- Shows the robot arm's type on the front of its column, to be read from a few steps away.
- The column is a painted aluminium tube, 140 mm across and 231 mm long.
- Heights from the column's lower end: a second plate fills 14 to 56, and the top 20 mm stays free for the joint above.
- Cable fittings are at the back only.
- No load; wiped with a damp cloth. It must not lift at the edges.
- One a year.

Screws would need threads in the column for a part that carries nothing, so the plate is glued. Glue holds a thin sheet well as long as the sheet does not try to spring flat. The plate is therefore rolled to the column's 70 mm radius before it goes on.

Aluminium 5052 at 0.8 mm rolls easily and leaves only a low edge to catch a cloth. The plate covers 64 degrees of the column, about 79 mm along the curve, and is 78 mm high. That is nearly square, and all of it can be read from straight ahead. It sits from 64 to 142 mm up, 8 mm above its neighbour.

A blank plate would not show the type at all. Before it is rolled, "GT6A" is therefore printed across the middle of its outer face in letters 15 mm high. The ink is a black two-part epoxy, which stands a damp cloth once it has cured. It has no shape to draw, so the program gives the lettering in a comment. At a two-hundredth of the reading distance, such letters can be read from 3 m.

CAD program (CadQuery, mm):

```python
"""Type plate."""

import math
import cadquery as cq

COLUMN = dict(d=140)
PLATES = {"Type plate": dict(arc=64, z=(848, 926))}  # on the column's front
PLATE_T = 0.8


def column_plate(plate):
    """It is rolled to the column; the column's axis runs along Y, over its middle."""
    r, half = COLUMN["d"] / 2, (plate["z"][1] - plate["z"][0]) / 2
    outer = r + PLATE_T
    angle = math.radians(plate["arc"] / 2)
    s, c = math.sin(angle), math.cos(angle)
    return (
        cq.Workplane("XZ")
        .moveTo(-outer * s, outer - outer * c)
        .threePointArc((0, 0), (outer * s, outer - outer * c))
        .lineTo(r * s, outer - r * c)
        .threePointArc((0, PLATE_T), (-r * s, outer - r * c))
        .close()
        .extrude(half, both=True)
    )


def make_type_plate():
    """Before it is rolled, "GT6A" is printed in black across the middle of its outer face, in letters 15 high."""
    return column_plate(PLATES["Type plate"])


result = make_type_plate()
```
